Background: in a fibre positioner, a vertical lift stage hangs on the end of a horizontal bridge. This part joins the two.

Datum: the middle of the lift stage's mounting face; x sideways, z up, the bridge in front.
- Lift stage behind: 60 × 60 mm face, M4 threads at x and z ±25, 7.5 mm deep.
- Bridge in front: its end face spans z −2 to 12, with M4 threads at x −14, 0 and 14, z 5, 10 mm deep.
- The bridge's end stands 12 mm in front of the lift stage's face.
- A fibre clip is screwed on with two M4 at x ±12.5, z 35.
- The same part must serve a left-hand and a right-hand positioner.
- Load: 22 N downward and 2.7 N m in the plane of the joint, from an arm that reaches sideways.
- 120 a year, for a clean laboratory.

The joint must be stiff and square, and both neighbours are already flat, so a plain plate is enough: 60 mm wide, 73 mm high and 12 mm thick. It is milled from 6061-T6 aluminium and black anodised.

The two sets of screws come from opposite sides. Three go in from the rear into the bridge, and their heads must be sunk because the lift stage covers them. Four go in from the front into the stage, above and below the bridge, where a key reaches them. All counterbores are 8 mm deep and leave 4 mm under the heads.

The outer bridge screws are 28 mm apart, so 2.7 N m loads each with 96 N across the joint, which an M4 holds by friction.

The plate rises to z 43 to carry two through threads for the fibre clip. Every hole pattern is symmetrical about x 0, so one part fits both hands. The top corners have a 4 mm radius.

CAD program (build123d, mm):

```python
"""Bridge upright. Holds the lift stage, whose middle is its origin. The two threads along its top take a fibre clip."""

from collections import namedtuple
from math import radians, tan
from build123d import *

X, Y, Z = Vector(1, 0, 0), Vector(0, 1, 0), Vector(0, 0, 1)
CUT = Mode.SUBTRACT
Metric = namedtuple("Metric", "pitch clear counterbore head socket")
METRIC = {2: Metric(0.4, 2.4, 4.4, 3.8, 1.5), 3: Metric(0.5, 3.4, 6, 5.5, 2.5), 4: Metric(0.7, 4.5, 8, 7, 3),
          5: Metric(0.8, 5.5, 10, 8.5, 4), 6: Metric(1, 6.6, 11, 10, 5), 8: Metric(1.25, 9, 15, 13, 6)}
POINT = 1 / tan(radians(59))  # height of a drill's point over its radius
SEAT = 4  # metal under a sunk screw's head
LEAD_IN = 0.3
TAP, REAM = "tap", "ream"
GRID = 25
PLATE_T = 15
LIFT_INSET = 7
BRIDGE_T, UPRIGHT_T, UPRIGHT_TOP, BRIDGE_SCREWS_X = 14, 12, 114, (-2 * LIFT_INSET, 0, 2 * LIFT_INSET)
SPARE_HOLES_Z = UPRIGHT_TOP - 8
LIFT_Z = 71
STAGE = 60
STAGE_H = 27
STAGE_HOLES = 25


class Frame:
    """Axes in which a shape is laid out; here they are the part's own."""

    def __init__(self, origin=(0, 0, 0), x=X, y=Y, z=Z):
        self.origin, self.x, self.y, self.z = Vector(origin), x, y, z
        self.hand = round(x.cross(y).dot(z))

    def way(self, v):
        v = Vector(v)
        return self.x * v.X + self.y * v.Y + self.z * v.Z

    def at(self, p):
        return self.origin + self.way(p)

    def sub(self, origin=(0, 0, 0), x=X, y=Y, z=Z):
        return Frame(self.at(origin), self.way(x), self.way(y), self.way(z))

    def place(self, p=(0, 0, 0), z=Z, x=None):
        x = x or (X if abs(z.dot(X)) < 1e-6 else Y if abs(z.dot(Y)) < 1e-6 else Z)
        return Plane(self.at(p), self.way(x), self.way(z)).location


def polygon(*corners):
    """A sketch through corners (u, v), or (u, v, radius) where one is rounded."""
    with BuildSketch() as sketch:
        Polygon(*[c[:2] for c in corners], align=None)
        for u, v, radius in (c for c in corners if len(c) == 3):
            fillet(sketch.vertices().sort_by_distance((u, v, 0))[0], radius)
    return sketch.sketch


def prism(sketch, axis, start, end, mode=Mode.ADD, frame=Frame()):
    """Extrudes a sketch along x (drawn in y, z), y (drawn in x, z) or z (drawn in x, y)."""
    plane, way = {"x": (Plane.YZ, X), "y": (Plane.XZ, Y), "z": (Plane.XY, Z)}[axis]
    extrude(frame.place() * Pos(way * start) * (plane * sketch), end - start, dir=frame.way(way), mode=mode)


def drilled(points, way, *steps, blind=False):
    """Holes from points along way, in steps of (diameter, depth) or (diameter, depth, TAP or REAM).
    A blind one ends in the drill's point; a reamed mouth from 5 mm up has a lead-in."""
    upward = {"align": (Align.CENTER, Align.CENTER, Align.MIN), "mode": CUT}
    with Locations(*[Plane(Vector(p), z_dir=way).location for p in points]):
        for d, depth, *_ in steps:
            Cylinder(d / 2, depth, **upward)
        if blind:
            with Locations((0, 0, depth)):
                Cone(d / 2, 0, d / 2 * POINT, **upward)
        mouth = steps[0][0] / 2
        if REAM in steps[0] and mouth >= 2.5:
            Cone(mouth + LEAD_IN, mouth - LEAD_IN, 2 * LEAD_IN, **upward)


def threaded(points, way, size, depth):
    """Threads that run out into the open."""
    drilled(points, way, (size, depth, TAP))


def counterbored(points, way, size, through, seat=SEAT):
    drilled(points, way, (METRIC[size].counterbore, through - seat), (METRIC[size].clear, through))


def four(u, v):
    return [(a * u, b * v) for a in (-1, 1) for b in (-1, 1)]


BRIDGE_Z = PLATE_T + 2 * STAGE_H
BRIDGE_SCREWS_Z = BRIDGE_Z + BRIDGE_T / 2

half, top = STAGE / 2, UPRIGHT_TOP - LIFT_Z
with BuildPart() as part:
    prism(polygon((-half, -half), (half, -half), (half, top, 4), (-half, top, 4)), "y", -UPRIGHT_T, 0)
    counterbored([(x, -UPRIGHT_T, z) for x, z in four(STAGE_HOLES, STAGE_HOLES)], Y, 4, UPRIGHT_T)
    counterbored([(x, 0, BRIDGE_SCREWS_Z - LIFT_Z) for x in BRIDGE_SCREWS_X], -Y, 4, UPRIGHT_T)
    threaded([(s * GRID / 2, -UPRIGHT_T, SPARE_HOLES_Z - LIFT_Z) for s in (-1, 1)], Y, 4, UPRIGHT_T)

result = part.part
```
